A welding torch's cable has to be held exactly over the axis on which a carriage turns, so that the feeder's pull can't turn it. The part sought reaches there from the top of a mast, whose axis is 137 mm from the rotation axis. The mast is 18 mm across, with a flat 7 mm from its centre over its top 5.5 mm and an M8 thread in its end. Seen from above, the flat faces 12.9° clockwise of the line from the mast to the rotation axis. The cable clamp is a block 46 mm long, 33 mm deep and 30 mm high, with the cable upright through its middle and two M6 screws through its depth, 28 mm apart at mid height. The cable pulls with 90 N from any side, 55 mm above the clamp's middle. Workshop air and spatter; 60 a year.

The pull may come from any side, so the bar must resist bending and also turning on the mast. It is milled from 6061 to a 28 x 16 mm section. Sideways, 90 N at 134 mm gives 12 N m, and even across the M8 hole that is under 10 MPa.

The clamp stands against the bar's side, which puts the cable 14 + 16.5 = 30.5 mm off the bar's centre line. To bring it 137 mm from the mast, the clamp's middle sits √(137² − 30.5²) = 133.6 mm along. The bar ends level with the clamp, 156.6 mm out.

A pocket 5 mm deep fits the mast's end and its flat, so the bar can go on at one angle only and can't creep round. One M8 screw from above holds it. The M6 threads are 13 mm deep in the side. The corners at the mast end are rounded to 8 mm.

The part in build123d (millimetres):

```python
"""Cable bar. It holds the torch cable's clamp over the rotation axis, where the feeder's drag has no lever on the drive."""

import math
from build123d import *

PITCH = {2.5: 0.45, 3: 0.5, 4: 0.7, 5: 0.8, 6: 1, 8: 1.25}
CORE = {2.5: 2.05, 3: 2.5, 4: 3.3, 5: 4.2, 6: 5, 8: 6.8}
CLEAR = {3: 3.4, 4: 4.5, 5: 5.5, 6: 6.6, 8: 9}
UP = (0, 0, 1)
DOWN = (0, 0, -1)
BACK = (0, 1, 0)
MAST_D, MAST_AT = 18, (-114, 76)
MAST_PILOT = 5
MAST_FLAT = 7
MAST_PLAY = 0.1
MAST_FOOT_W = 28
MAST_FOOT_T = 16
HOSE_CLAMP = (46, 33, 30)
HOSE_SCREWS = (-14, 14)
HOSE_THREAD = 13
HOSE_ASIDE = (MAST_FOOT_W + HOSE_CLAMP[1]) / 2  # the clamp stands on the bar's side, with its bore on the rotation axis
HOSE_AT = math.sqrt(math.hypot(*MAST_AT) ** 2 - HOSE_ASIDE**2)
BAR_SCREWS = [(HOSE_AT + x, MAST_FOOT_W / 2, MAST_FOOT_T / 2) for x in HOSE_SCREWS]
BELOW = (Align.CENTER, Align.CENTER, Align.MAX)


def facing(spots, out, frame=Location()):
    """A place at each spot, with its z pointing out of the face."""
    return [frame * Plane(origin=p, z_dir=out).location for p in spots]


def drill(spots, out, d, depth):
    with Locations(*facing(spots, out)):
        Cylinder(d / 2, depth, align=BELOW, mode=Mode.SUBTRACT)


def tap(spots, out, size, depth, blind=True):
    """A thread; a blind one is drilled two pitches deeper."""
    drill(spots, out, size, depth)
    if blind:
        drill(spots, out, CORE[size], depth + 2 * PITCH[size])


def outline(plane, *points):
    """A sketch through (u, v); a third number rounds that corner."""
    with BuildSketch(plane) as sketch:
        Polygon(*[p[:2] for p in points], align=None)
        for u, v, radius in (p for p in points if len(p) > 2):
            fillet(sketch.vertices().sort_by_distance((u, v, 0))[0], radius)
    return sketch.sketch


def mast_seat(turn):
    """The mast's end, with its flat."""
    with BuildSketch() as sketch:
        Circle(MAST_D / 2 + MAST_PLAY)
        with Locations(Rot(0, 0, turn) * Pos(MAST_FLAT + MAST_PLAY, 0)):
            Rectangle(MAST_D, MAST_D, align=(Align.MIN, Align.CENTER), mode=Mode.SUBTRACT)
        fillet(sketch.edges().filter_by(GeomType.LINE).vertices(), 2)
    return sketch.sketch


half, end = MAST_FOOT_W / 2, HOSE_AT + HOSE_CLAMP[0] / 2
with BuildPart() as part:
    extrude(outline(Plane.XY, (-half, -half, 8), (end, -half, 3), (end, half), (-half, half, 8)), MAST_FOOT_T, dir=UP)
    extrude(mast_seat(0), MAST_PILOT, dir=UP, mode=Mode.SUBTRACT)
    drill([(0, 0, 0)], DOWN, CLEAR[8], MAST_FOOT_T)
    tap(BAR_SCREWS, BACK, 6, HOSE_THREAD)

result = part.part
```
